- Upper half of a camera drone's left rear arm. It carries the rotor motor and covers the arm's wires.
- Datum: middle of the motor's foot; z up the shaft, x away from the hull.
- Motor: 24 mm foot; three M2 x 4 screws from below at 7.5 mm radius; shaft end 0.4 mm below the foot; leads drop at x = -7.5.
- Lower half: the joint plane runs from the fold axis (x -126.9, z 3.0) to (0, -5.75). Its normal leans 8.5° toward the tail. Joint width is 12.1 mm at 20 mm from the fold axis, 10.8 mm at 104 mm. The halves are ultrasonically welded; the lower one carries the ridges that melt, and ribs that stand 1.2 mm up inside this one. Up to 31 mm from the fold axis, its two cheeks stand 4.6 mm up along this one's side walls and carry the beam's moment past the root cover's seam; keep their room free.
- A separate cover takes over 20 mm from the fold axis, along a 45° line.
- Lamp board: face at z -7, one 1.7 mm screw on the axis.
- Foot: closes the pod at z -11.5; two 1.7 mm screws at (0.5, ±9.6).
- Loads: 7.3 N thrust, 0.12 N m torque, 15 N landing.
- Three AWG22 leads, two fine wires and an antenna cable run inside.
- Antenna: 26 x 3 x 0.6 mm, glued inside to the tail-side wall, 67 to 93 mm from the fold axis; the plastic round it must let radio through.
- 300,000 a year, outdoors.

Nearly everything here is square to the motor: its seat, its screws, the lamp boss and the foot's bosses. So I mould the part in PA6-GF30 and pull the tool along the motor's axis.

The joint plane leans 8.5° from that pull. The beam's side walls therefore lean 11.3°, which leaves nearly 3° of draft on the worse side.

The pod is a cup 24.2 mm across at the top with 1.1 mm walls. Its deck is 1.5 mm thick, as the motor screws clamp through it; an M2 x 4 screw still reaches 2.5 mm into the motor. A shallow dimple clears the shaft's end. A slot lets the leads down, and an opening in the pod's wall passes them into the beam.

Inside the beam, 45 mm from the fold axis, two prongs 2.55 mm apart pinch the wires, so that folding doesn't tug at the motor. The inboard end stays open, because the root cover continues the box there.

CAD program (FreeCAD, mm):

```python
"""Rear arm left."""

import math
import FreeCAD as App
import Part
from FreeCAD import Vector

SIDES = (-1, 1)  # left, right
DOWN = Vector(0, 0, -1)
WALL = 1.1
PILOT_D = 1.4
PILOT_DEPTH = 4.8
BOSS_D = 3.8
SPLIT_Z = 41.5
REAR_MOTOR = Vector(123, 126.5, 32)
MOTOR_CANT, REAR_MOTOR_LEAN = 6, 2
REAR_HINGE = Vector(35, 35.5, SPLIT_Z)
REAR_SWEEP = 23
POD_D, POD_HEIGHT, POD_DECK = 24.2, 11.5, 1.5
REAR_BEAM = [(-1, 7, 9), (4, 12.4, 14), (104, 10.8, 10.2), (113, 11.8, 9.8), (120, 16, 8.4)]
REAR_BEAM_LEAN = 11.3
FORK_SLOT = 2.55
REAR_ARM_FORK = Vector(45, 0, 3.9)
ROOT_COVER_X = 20
LEG_SCREWS = [(0.5, s * 9.6) for s in SIDES]
LAMP_BOARD_Z = -7
MOTOR_SCREW_R = 7.5
SHAFT_D = 3


def polar(radius, angle):
    return radius * math.cos(math.radians(angle)), radius * math.sin(math.radians(angle))


def facing(origin, axis, toward):
    """A placement with its z along the axis, and its x as near to toward as can be."""
    return App.Placement(origin, App.Rotation(toward, axis.cross(toward), axis, "ZXY"))


def offset(plane, distance):
    """The placement moved along its own z."""
    return plane * App.Placement(Vector(0, 0, distance), App.Rotation())


FRONT_AXIS = Vector(0, *polar(1, 90 - MOTOR_CANT))
REAR_AXIS = Vector(*polar(1, 90 + REAR_SWEEP), 0)
REAR_POD = facing(
    REAR_MOTOR,
    App.Rotation(Vector(0, 1, 0), -REAR_MOTOR_LEAN).multVec(FRONT_AXIS),
    REAR_MOTOR - REAR_HINGE,
)
REAR_RUN = offset(REAR_POD, -POD_HEIGHT / 2).Base - REAR_HINGE
REAR_ARM = facing(REAR_HINGE, REAR_RUN.cross(REAR_AXIS), REAR_RUN)


def outline(corners, x):
    """A closed wire through corners (y, z, radius), square to the x axis."""
    points = [Vector(x, y, z) for y, z, _ in corners]
    runs = []
    for k, point in enumerate(points):
        radius = corners[k][2]
        into = (point - points[k - 1]).normalize()
        out = (points[(k + 1) % len(points)] - point).normalize()
        half = into.getAngle(out) / 2
        if radius:
            reach, sag = radius * math.tan(half), radius * (1 / math.cos(half) - 1)
            runs.append([point - into * reach, point + (out - into).normalize() * sag, point + out * reach])
        else:
            runs.append([point])
    edges = []
    for run, following in zip(runs, [*runs[1:], runs[0]]):
        if len(run) == 3:
            edges.append(Part.Arc(*run).toShape())
        edges.append(Part.LineSegment(run[-1], following[0]).toShape())
    return Part.Wire(edges)


def slab(x0, x1, y0, y1, z0, z1, draft=1.0):
    """A rectangle drawn from z0 to z1, narrowing by the draft."""
    far = abs(z1 - z0) * math.tan(math.radians(draft))
    wires = []
    for z, d in ((z0, 0), (z1, far)):
        a, b, c, e = x0 + d, x1 - d, y0 + d, y1 - d
        wires.append(Part.makePolygon([Vector(a, c, z), Vector(b, c, z), Vector(b, e, z), Vector(a, e, z), Vector(a, c, z)]))
    return Part.makeLoft(wires, True, True)


def peg(at, diameter, z0, z1, draft=1.0):
    """A round boss or core pin with this diameter at z0, narrowing toward z1; a negative draft widens it."""
    far = diameter / 2 - abs(z1 - z0) * math.tan(math.radians(draft))
    (low, r_low), (high, r_high) = sorted([(z0, diameter / 2), (z1, far)])
    base = Vector(at[0], at[1], low)
    if not draft:
        return Part.makeCylinder(r_low, high - low, base)
    return Part.makeCone(r_low, r_high, high - low, base, Vector(0, 0, 1))


def bosses(places, tip, root, diameter=BOSS_D):
    return [peg(at, diameter, tip, root, -1) for at in places]


def pilots(places, mouth, way, depth=PILOT_DEPTH):
    return [peg(at, PILOT_D, mouth, mouth + way * depth, 0.7) for at in places]


def wire_fork(at, along, pull, depth):
    """Two prongs on a saddle, which pinch a bundle between them."""
    half = FORK_SLOT / 2
    prongs = [slab(-0.6, 0.6, *sorted([s * half, s * (half + 1.1)]), 2.6, -depth, -0.6) for s in SIDES]
    saddle = slab(-0.5, 0.5, -half - 0.5, half + 0.5, -half - 0.1, -depth, -0.6)
    fork = saddle.fuse(prongs).removeSplitter()
    return fork.transformed(facing(at, pull, along).toMatrix())


def behind(plane, reach=400):
    """All that lies on the low side of a plane."""
    box = Part.makeBox(2 * reach, 2 * reach, reach, Vector(-reach, -reach, -reach))
    return box.transformed(plane.toMatrix())


def beam(rows, lean, wall):
    """The upper half of an arm's beam; it runs 1 mm past the parting."""
    slope, wires = math.tan(math.radians(lean)), []
    for x, width, height in rows:
        foot, top = width / 2 - wall + slope, height / 2 - wall
        crown, radius = foot - (top + 1) * slope, min(3.2, width / 4) - wall
        corners = [(-foot, -1, 0), (foot, -1, 0), (crown, top, radius), (-crown, top, radius)]
        wires.append(outline(corners, x))
    return Part.makeLoft(wires, True, True)


def pod_body(wall=0.0):
    return peg((0, 0), POD_D - 2 * wall, -POD_DECK * wall / WALL, -POD_HEIGHT - wall, -0.9)


def pod_bulkhead():
    return peg((0, 0), POD_D + 0.5, 2, -POD_HEIGHT, 0.7)


def pod_details(arm):
    """Motor seat, lamp boss and leg bosses."""
    arm = arm.fuse([*bosses(LEG_SCREWS, -POD_HEIGHT, -1), *bosses([(0, 0)], LAMP_BOARD_Z, -1)]).removeSplitter()
    arm = arm.cut([*pilots(LEG_SCREWS, -POD_HEIGHT, 1), *pilots([(0, 0)], LAMP_BOARD_Z, 1)])
    arm = arm.cut([peg((0, 0), POD_D + 0.4, 0, 4, -20), peg((0, 0), SHAFT_D + 0.8, -0.7, 0.1, -3)])
    arm = arm.cut([peg(polar(MOTOR_SCREW_R, turn), 2.3, 1, -POD_DECK - 0.1, 0) for turn in (0, 120, 240)])
    slot = Part.makeBox(5, 5.6, POD_DECK + 1.1, Vector(-10, -2.8, -POD_DECK - 0.1))
    slot = slot.makeFillet(1.5, [e for e in slot.Edges if e.BoundBox.ZLength > 1])
    return arm.cut([slot, slab(-14, -9, -3.4, 3.4, -3, -POD_HEIGHT - 1, -1)])


def root_seam():
    return facing(Vector(ROOT_COVER_X, 0, 0), Vector(1, 1, 0), Vector(0, 0, 1))


def rear_upper_beam(wall=0.0):
    trimmed = beam(REAR_BEAM, REAR_BEAM_LEAN, wall).cut(behind(offset(App.Placement(), -wall / 2)))
    trimmed = trimmed.cut(behind(offset(root_seam(), 0.05 - 3 * wall)))
    return trimmed.transformed((REAR_POD.inverse() * REAR_ARM).toMatrix())


def make_rear_arm_right():
    parting = REAR_POD.inverse() * REAR_ARM
    arm = rear_upper_beam().fuse(pod_body()).removeSplitter()
    arm = arm.cut([rear_upper_beam(WALL).cut(pod_bulkhead()), pod_body(WALL)])
    along = parting.Rotation.multVec(Vector(1, 0, 0))
    fork = wire_fork(parting.multVec(REAR_ARM_FORK), along, DOWN, 4)
    arm = arm.fuse(fork.common(rear_upper_beam(WALL / 2))).removeSplitter()
    return pod_details(arm).removeSplitter()


right = make_rear_arm_right()

result = right.mirror(Vector(0, 0, 0), Vector(0, 1, 0))
Part.show(result)
```
